On top of a robot's forearm, a tool's air hose and bus cable plug into the arm's own lines, and this part holds the two bulkhead connectors there. It stands on a level milled pad with two M10 threads, 80 mm apart across the arm. Both connectors point forward along the arm. Each has an M20×1.5 thread 18 mm long, a collar behind and a 24 mm hexagon nut in front, and a spanner must reach both nuts.

Allow for 100 N when someone pulls at a plug, and for oil mist and wash-down. Nothing may stand more than 100 mm above the pad. We need 800 a year.

Two connectors facing forward above a level pad call for an angle. I cut it from 4 mm S235 by laser and bend it once, with a 4 mm inside radius. That needs no tool of its own.

The upright is 85 mm high and 108 mm wide. Its two 20.5 mm holes lie 22 and 52 mm below the top, and 18 mm to either side of the middle. This puts them 47 mm apart, so the nuts, 28 mm over their corners, leave about 19 mm for a spanner.

The foot is 48 mm long. Its 11 mm holes sit 27 mm from the back, which keeps the 16 mm screw heads 11 mm clear of the bend. A 100 N pull at the upper connector, 63 mm above the pad, bends the 108 × 4 mm section with 6,300 / 288 = 22 MPa. The sheet is painted against the wet.

The model, in CadQuery:

```python
"""Interface bracket.

The origin is at the top of the upright's back, in the middle of its width. x runs down to the pad, at x = 85, y forward along the foot, and z across the arm.
"""

import cadquery as cq

CLEAR = {3: 3.4, 4: 4.5, 5: 5.5, 6: 6.6, 8: 9, 10: 11, 12: 13.5, 16: 17.5, 20: 22, 24: 26}
LOAD_PAD_X, LOAD_PAD_PITCH = -225, 80
INTERFACE_X, INTERFACE_SIZE = -252, (85, 48, 108, 4)
BULKHEADS = {"Air": (22, -18), "Bus": (52, 18)}
BULKHEAD_THREAD = (20, 1.5)

length, foot, width, thick = INTERFACE_SIZE
bend = 2 * thick  # outside radius; the inside radius is one thickness

# The section of a sheet with a square bend
bracket = (
    cq.Workplane("XY", origin=(0, 0, -width / 2))
    .lineTo(length - bend, 0)
    .tangentArcPoint((length, bend), relative=False)
    .lineTo(length, foot)
    .lineTo(length - thick, foot)
    .lineTo(length - thick, bend)
    .tangentArcPoint((length - bend, thick), relative=False)
    .lineTo(0, thick)
    .close()
    .extrude(width)
)

# bulkhead holes
bulkhead_holes = (
    cq.Workplane(cq.Plane(origin=(0, thick, 0), xDir=(1, 0, 0), normal=(0, 1, 0)))
    .pushPoints(list(BULKHEADS.values()))
    .circle((BULKHEAD_THREAD[0] + 0.5) / 2)
    .extrude(-thick)
)

# screw holes
screw_holes = (
    cq.Workplane("YZ", origin=(length, 0, 0))
    .pushPoints([(LOAD_PAD_X - INTERFACE_X, way * LOAD_PAD_PITCH / 2) for way in (-1, 1)])
    .circle(CLEAR[10] / 2)
    .extrude(-thick)
)

result = bracket.cut(bulkhead_holes).cut(screw_holes)
```
